A 10.5 kg battery stands on a robot's frame and has to stay there when the robot brakes, is hoisted or tips over. It is changed a few times in the robot's life.

- Battery: 270 mm wide and 130 high. It stands on rails 4 mm above the frame's flat platform.
- On its top, two ribs run across the width with 36.4 mm between them.
- Platform: two M5 threads, 154 mm left and right of the battery's middle, in line with the ribs' gap.
- Foam pads, 6 mm thick, go on top of the battery and should be squeezed to 4.
- Load: the battery's whole weight, 103 N, in any direction.
- Two screws at most to undo, from above.
- 1,200 a year, with no stamping tool.

One bent strip over the battery holds it with two screws. It is laser cut from 3 mm DC01 and bent to a hat shape with four bends of 4 mm inner radius, so it needs no tool of its own.

The strip is 36 mm wide and fits between the battery's ribs, which stop the battery sliding lengthwise. Its legs stand 272 mm apart inside, 1 mm clear on each side. The inside height is 138 mm above the platform: 4 for the rails, 130 for the battery and 4 for the squeezed foam. The feet therefore lie flat when the screws are tight, and the foam sets the pressure.

Each foot has a 5.5 mm hole 154 mm from the middle. If the robot hangs upside down, each leg pulls with 52 N, 16.5 mm from its screw. That bends the foot with 0.85 N m, or 19 MPa across the hole.

CAD program (build123d, mm):

```python
"""Battery strap."""

from build123d import *

PLATFORM_TOP = 78
BOSS_TOP = 82
BRACKET_T = 3
BEND_R = 4
BATTERY_SIZE = (270, 128, 130)
STRAP_W = 36
STRAP_SCREW_X = 154
STRAP_END = 164
STRAP_PAD = (60, 30, 4)
CLEARANCE = {3: 3.4, 4: 4.5, 5: 5.5, 6: 6.6, 8: 9}
STRAP_LEG, STRAP_TOP = BATTERY_SIZE[0] / 2 + 1 + BRACKET_T / 2, BOSS_TOP + BATTERY_SIZE[2] + STRAP_PAD[2] + BRACKET_T / 2
STRAP_PATH = [(s * x, z) for s in (-1, 1) for x, z in [(STRAP_LEG, STRAP_TOP), (STRAP_LEG, PLATFORM_TOP + BRACKET_T / 2), (STRAP_END, PLATFORM_TOP + BRACKET_T / 2)][::s]]


def folded(path, plane, span, thickness=BRACKET_T, radius=BEND_R):
    """A strip bent along path, its middle line in plane, and as wide as span along the plane's normal."""
    with BuildPart() as strip:
        with BuildSketch(plane.offset(span[0])):
            with BuildLine():
                FilletPolyline(*path, radius=radius + thickness / 2)
            trace(line_width=thickness)
        extrude(amount=span[1] - span[0], dir=plane.z_dir)
    return strip.part


with BuildPart() as strap:
    add(folded(STRAP_PATH, Plane.XZ, (-STRAP_W / 2, STRAP_W / 2)))
    with GridLocations(2 * STRAP_SCREW_X, 0, 2, 1):
        Hole(CLEARANCE[5] / 2)

result = strap.part
```
